Two round plates of a rotating pneumatic chuck must stay 106 mm apart. A sleeve in the middle centres them; four equal posts on a 550 mm circle space them.

1. The rear plate has a 16 mm hole, 8 mm deep, for each post. This joint is never opened.
2. The front plate is taken off for service. It has counterbored holes for M8 screws.
3. On two of the posts an air cylinder swings. Its eye has a 16 mm bore, is 20 mm thick and sits with its middle 39 mm from the rear plate. It pulls or pushes with 1,870 N across the post.
4. The eye needs a shoulder below it, and must slide on from the front. A loose spacer, 24 mm across and 56.9 mm long, follows it onto the post and keeps it down once the front plate is on.
5. 480 a year, for 120 chucks.

All four posts are made alike, so the two that carry cylinders set the shape. It is turned from S355, which welds well to the rear plate.

A 24 mm foot, 28.9 mm long, gives the eye its shoulder. Between foot and spacer the eye has 106 - 28.9 - 56.9 - 20 = 0.2 mm of play. Above it the post is 15.94 mm across, a running fit in the 16 mm eye. The same diameter continues below the foot as a 7 mm spigot, which places the post in its hole before welding.

The front end has an M8 thread 16 mm deep, so the front plate comes off with four screws.

Even without help from the front plate, the foot sees 1,870 x 39 / 1,357 = 54 MPa, far below the 345 MPa yield of S355 at this thickness.

The model, in CadQuery:

```python
"""Chuck post. Spaces the two plates; a clamp cylinder swings on two of the four."""

import cadquery as cq

PITCH = {3: 0.5, 4: 0.7, 5: 0.8, 6: 1, 8: 1.25, 10: 1.5, 12: 1.75, 16: 2, 30: 3.5}  # ISO 261 coarse
CORE = {3: 2.5, 4: 3.3, 5: 4.2, 6: 5, 8: 6.8, 10: 8.5, 12: 10.2, 16: 14, 30: 26.5}  # tap drills
REGISTER = 0.06
SLIDING = 0.1
STAND_T = 30
RING_H = 56
BACK_Z, PLATE_T, FACE_Z = STAND_T + RING_H, 20, 212
POST_D = 16
POST_FOOT_D = 24
POST_SPIGOT = 7
CLAMP_Z = 145
CLAMP_EYE = 20
POST_FOOT_L = CLAMP_Z - CLAMP_EYE / 2 - BACK_Z - PLATE_T - SLIDING


def tap(body, face, d, depth):
    """Blind threads under a face, drilled two pitches deeper."""
    body = body.faces(face).workplane().hole(d, depth)
    return body.faces(face).workplane().hole(CORE[d], depth + 2 * PITCH[d])


length = FACE_Z - BACK_Z - PLATE_T
spindle = (
    cq.Workplane("XY", origin=(0, 0, -POST_SPIGOT))
    .circle((POST_D - REGISTER) / 2)
    .extrude(POST_SPIGOT + length)
)
post = cq.Workplane("XY").circle(POST_FOOT_D / 2).extrude(POST_FOOT_L).union(spindle)
post = tap(post, ">Z", 8, 16)

result = post
```
